Two plastic covers on a cart's base have to be held to its steel plate, and this small block does it at four places. That makes 400 a year.

Take the top of the plate as zero height, and measure outward from the cart's middle. The outer cover's inner face is 309 mm out at the plate and leans inward 1.5 degrees as it rises. The inner cover ends in an edge 3.5 mm thick, from 286.5 to 290 mm out, at a height of 28. Both covers are glued to the block. The plate is 12 mm thick, ends 300 mm out and has a 5 mm hole 286 mm out, reached from below. The covers together weigh about 3.5 kg and take the odd kick. The same piece must serve left and right.

The block fills the corner between plate, outer cover and inner cover's edge. Its outer face needs a 1.5 degree slope and it has a deep pocket, so I print it in PA12 powder. Four hundred small blocks nest well in a build and need no tool.

It is 24 mm wide and reaches from 277 to 309 mm out, so the inner cover's edge lands well inside its top. Its outer 9 mm overhang the plate; the screw and the inner cover's edge stand over steel. It is 27.9 high, which leaves 0.1 for glue, and the sloped face has 0.05.

A 3.3 mm blind hole, 15 deep, takes a 4.2 mm tapping screw from below. A 25 mm screw reaches 13 mm beyond the plate. Its point takes 3.4 of that, which leaves 9.6 mm of grip, over twice its diameter. Behind the hole, a pocket open at the foot saves powder and leaves 3 to 3.5 mm walls and a 5 mm roof. The block is symmetrical across its width, so turning it round serves the other side.

The part in build123d (millimetres):

```python
"""Base block. Bonded to the surround's wall and under the cover's rim; it stands on the base plate."""

import math
from types import SimpleNamespace as Sizes
from build123d import *

BOND = 0.05  # glue line
SHEET = 3.5  # wall of the formed shells
DRAFT = 1.5
DECK = 155
DECK_THICK = 12
BASE_HALF = 313
SKIRT_FOOT = 150
LID_RIM = 195
BLOCK_SCREW = 286
PITCH = {2: 0.4, 2.5: 0.45, 3: 0.5, 4: 0.7, 5: 0.8, 6: 1, 8: 1.25, 12: 1.75}
PILOT = {2.2: 1.7, 2.9: 2.3, 4.2: 3.3}
UP = (Align.CENTER, Align.CENTER, Align.MIN)


def chamfered(corners):
    """The points of a turned section (r, z); a third number chamfers that corner."""
    points = []
    for before, corner, after in zip(corners[-1:] + corners[:-1], corners, corners[1:] + corners[:1]):
        here = Vector(corner[:2])
        ends = [here + (Vector(other[:2]) - here).normalized() * corner[2] for other in (before, after)] if len(corner) > 2 else [here]
        points += [(round(end.X, 4), round(end.Y, 4)) for end in ends]
    return points


def half_section(corners):
    """A sketch to revolve about Z."""
    return Plane.XZ * Face(Wire.make_polygon(chamfered(corners)))


def outline(corners, inset=0.0):
    """A face inside corners (x, y, radius) that run anticlockwise, set in by inset."""
    bends = []
    for before, (x, y, radius), after in zip(corners[-1:] + corners[:-1], corners, corners[1:] + corners[:1]):
        into, away = (Vector(x, y) - Vector(before[:2])).normalized(), (Vector(after[:2]) - Vector(x, y)).normalized()
        turn = math.atan2(into.cross(away).Z, into.dot(away))
        inward = Vector(-into.Y - away.Y, into.X + away.X).normalized()
        tip = Vector(x, y) + inward * inset / math.cos(turn / 2)
        radius = max(radius - math.copysign(1, turn) * inset, 0) if radius else 0
        tangent = radius * math.tan(abs(turn) / 2)
        bends.append((tip - into * tangent, tip + inward * math.copysign(radius / math.cos(turn / 2) - radius, turn), tip + away * tangent))
    edges = []
    for bend, following in zip(bends, bends[1:] + bends[:1]):
        if (bend[0] - bend[2]).length > 1e-6:
            edges.append(Edge.make_three_point_arc(*bend))
        edges.append(Edge.make_line(bend[2], following[0]))
    return Face(Wire(edges))


def holes(at, way, d, depth, tap=False, blind=False, sink=0, counterbore=None, ream=False):
    """A set of holes from the points `at`. way: into the metal, or "radial" toward the Z axis. depth: of the thread, if tapped."""
    ways = [Vector(-p[0], -p[1], 0).normalized() if way == "radial" else Vector(way) for p in at]
    drill = round(d - PITCH[d], 2) if tap else d
    return Sizes(at=[Vector(p) for p in at], ways=ways, d=d, drill=drill, depth=depth, drilled=depth + (2 * PITCH[d] if tap and blind else 0),
                 tap=tap, blind=blind, sink=sink, counterbore=counterbore, ream=ream)


def drilled(*sets):
    """The solids that sets of holes take away."""
    cutters = []
    for h in sets:
        mouth = [(h.d / 2, 0.5)]
        if h.sink:
            mouth = [(h.sink / 2 + 0.5, 0.5), (h.d / 2, (h.d - h.sink) / 2)]
        if h.counterbore:
            mouth = [(h.counterbore[0] / 2, 0.5), (h.counterbore[0] / 2, -h.counterbore[1]), (h.d / 2, -h.counterbore[1])]
        foot = [(h.d / 2, -h.depth - 0.5), (0, -h.depth - 0.5)]
        if h.blind:
            foot = [(h.d / 2, -h.depth), *([(h.drill / 2, -h.depth), (h.drill / 2, -h.drilled)] if h.tap else []), (0, -h.drilled - 0.3 * h.drill)]
        cutter = Solid.revolve(half_section([(0, 0.5), *mouth, *foot]), 360, Axis.Z)
        cutters += [cutter.moved(Location(Plane(at, z_dir=-way))) for at, way in zip(h.at, h.ways)]
    return cutters


UPWARD = (0, 0, 1)

foot = DECK + DECK_THICK
wall = lambda z: BASE_HALF - SHEET - BOND - (z - SKIRT_FOOT) * math.tan(math.radians(DRAFT))
inner, high = BLOCK_SCREW - 9, LID_RIM - foot - 2 * BOND
with BuildPart() as block:
    extrude(Plane.XZ * outline([(inner, 0, 0), (wall(foot), 0, 0), (wall(foot + high), high, 0), (inner, high, 0)]), 12, both=True)
    with Locations((BLOCK_SCREW + 13, 0, 0)):
        Box(13, 18, high - 5, align=UP, mode=Mode.SUBTRACT)
    add(drilled(holes([(BLOCK_SCREW, 0, 0)], UPWARD, PILOT[4.2], 15, blind=True)), mode=Mode.SUBTRACT)

result = block.part
```
